A laser scanner looks out through a slot round the robot's waist. We need the slot's floor, which also hides the electronics below. It must not throw stray light back at the scanner.

From the robot's vertical axis, y ahead:
- It rests on four M4 standoffs at (±151, 151) and (±205, -62). The shoulder cover's flange is clamped on top of it by the same screws.
- Four pillars, 15.9 mm, pass through at (±135, 100) and (±110, -135). It is lowered over them.
- The scanner, 76 mm round, stands at (0, 160) and scans 17 above the standoffs' tops.
- A flat cable trunk, 64 x 16, rises at (0, -179) and is laid in from behind.
- The shoulder's inside limits it to radius 240.

It bears only its own weight and a resting hand. One per robot, 1,000 a year.

Nothing here needs strength, so thin sheet is enough: 1.52 mm aluminium, laser cut as a disc of 226 mm radius. That reaches past the outermost screws by about 12 mm and stays clear of the shoulder.

Glare decides the finish. The disc is anodised black, since the scanner's beam passes only 15 mm above it. The order must ask for electrolytic colouring with tin: such scanners send near infrared, mostly about 905 nm, and the usual organic dyes, though black to the eye, reflect much of it.

Two notches are open to the edge. The front one is 79 mm wide and leaves 1.5 mm round the scanner. The rear one is 84 mm wide, so the trunk can be laid in from behind with its plugs on; a closed hole would mean threading every plug through.

The pillars' holes are 17.9 mm, 1 mm clear all round, so the lid drops over four posts at once without jamming. The four screw holes are 4.5 mm. It has no bends or threads: standoffs below and flange above hold it flat.

The model, in CadQuery:

```python
"""Waist lid. The floor of the lidar's slot; lidar and trunk stand in open notches."""

import cadquery as cq

SIDES = (-1, 1)  # left, right
LIGHT = 1.52
CLEAR = {3: 3.4, 3.5: 3.9, 4: 4.5, 6: 6.6}  # clearance holes, ISO 273 medium


def mirrored(*points):
    """Each point on the left and on the right."""
    return [(side * x, y) for x, y in points for side in SIDES]


LID_R = 226
SHOULDER_SCREWS = mirrored((151, 151), (205, -62))
PILLAR_D = 15.875
WAIST_PILLARS = mirrored((135, 100), (110, -135))
TRUNK, TRUNK_Y = (64, 16), -179
LIDAR_D = 76
LIDAR_Y = 160

lidar_notch = (
    cq.Workplane("XY", origin=(0, LIDAR_Y + 60, 0))
    .slot2D(120 + LIDAR_D + 3, LIDAR_D + 3, 90)
    .extrude(LIGHT)
)
trunk_notch = (
    cq.Workplane("XY", origin=(0, TRUNK_Y - 30, 0))
    .rect(TRUNK[0] + 20, 100)
    .extrude(LIGHT)
    .edges("|Z")
    .fillet(10)
)

lid = (
    cq.Workplane("XY")
    .circle(LID_R)
    .extrude(LIGHT)
    .cut(lidar_notch)
    .cut(trunk_notch)
    .faces(">Z")
    .workplane(origin=(0, 0, LIGHT))
    .pushPoints(WAIST_PILLARS)
    .hole(PILLAR_D + 2)
    .faces(">Z")
    .workplane(origin=(0, 0, LIGHT))
    .pushPoints(SHOULDER_SCREWS)
    .hole(CLEAR[4])
)

result = lid
```
